The power connector of a washdown servo motor has to stand clear of the motor's body, with its leads stored underneath. This part carries it.

- Below: a flat, painted aluminium frame. Four M3 threads on a 27 mm square lie in bare spot faces, 6 across and 0.2 deep. A flat gasket there should be squeezed from 1 to 0.85.
- Above: a connector with a 35 mm square flange, the same 27 mm hole square, and a round insert of 24 that reaches 9 down with its pins. It has its own gasket. Its screws run right through to the frame, with bonded seals under their heads.
- Inside: loops of six leads, up to 2 mm thick, long enough to lift the connector 40 for wiring.
- Height between the gaskets: 28 at most.
- Exposed metal must be earthed to the frame.
- IP67, with the frame at up to 125 °C. Yearly need: 10,000.

It must stand heat, seal and conduct, so I die-cast it in A380; only its screw holes are drilled.

The height is 19. With the pins reaching 9 down, nearly 12 stays free between them and the frame for the lead loops. The body is 36.5 square at its foot, with a low skirt of 37.1, and tapers 2.5 degrees to about 35 at the top, the size of the connector's flange. The inside tapers alike, which keeps the wall at 2.5.

The 3 mm roof has an opening of at least 25 for the insert. Lands round the four 3.4 holes carry the screws' load straight down.

Each land ends in a foot that stands 1.05 below the seat. That is the 0.2 spot face plus 0.85, so the feet stop the gasket at its proper squeeze. They are masked for painting, and so earth the pedestal through bare metal.

CAD program (CadQuery, mm):

```python
"""Pedestal."""

import math
import cadquery as cq

GASKET_GAP = 0.85
PEDESTAL_W = 36.5
PEDESTAL_H = 19
PEDESTAL_DRAFT = 2.5
POWER_HOLES = 27
FOOT_D = 5.4
SPOT_FACE = 0.2


def corners(across, along):
    return [(a * across / 2, b * along / 2) for a, b in ((1, 1), (-1, 1), (-1, -1), (1, -1))]


PEDESTAL_FEET = corners(POWER_HOLES, POWER_HOLES)


def rounded_square(width, radius):
    return cq.Sketch().rect(width, width).vertices().fillet(radius)


def pedestal_opening(width, land):
    """The inside of the pedestal: a square, less the lands round the screws."""
    return (
        cq.Sketch()
        .rect(width, width)
        .parray(POWER_HOLES / math.sqrt(2), 45, 360, 4)
        .circle(land, mode="s")
        .reset()
        .vertices()
        .fillet(1.8)
    )


def pedestal_casting():
    body = (
        cq.Workplane("XY")
        .placeSketch(rounded_square(PEDESTAL_W, 3.3))
        .extrude(PEDESTAL_H, taper=PEDESTAL_DRAFT)
    )
    flange = (
        cq.Workplane("XY")
        .placeSketch(rounded_square(PEDESTAL_W + 0.6, 3.6))
        .extrude(2.5, taper=PEDESTAL_DRAFT)
    )
    # masked for painting: they earth the pedestal, and limit the gasket's squeeze
    foot_h = GASKET_GAP + SPOT_FACE
    foot = cq.Solid.makeCone(FOOT_D / 2 - 0.1, FOOT_D / 2, foot_h, pnt=cq.Vector(0, 0, -foot_h))
    feet = cq.Workplane("XY").pushPoints(PEDESTAL_FEET).eachpoint(lambda loc: foot.moved(loc))

    opening = (
        cq.Workplane("XY")
        .placeSketch(pedestal_opening(PEDESTAL_W - 5, 3.4))
        .extrude(PEDESTAL_H - 3, taper=2.5)
    )
    mouth = cq.Solid.makeCone(12.5, 12.8, 3, pnt=cq.Vector(0, 0, PEDESTAL_H - 3))
    return body.union(flange).union(feet).cut(opening).cut(cq.Workplane(obj=mouth))


pedestal = (
    pedestal_casting()
    .faces(">Z")
    .workplane(origin=(0, 0, PEDESTAL_H))
    .pushPoints(PEDESTAL_FEET)
    .hole(2 * 1.7)
)

result = pedestal
```
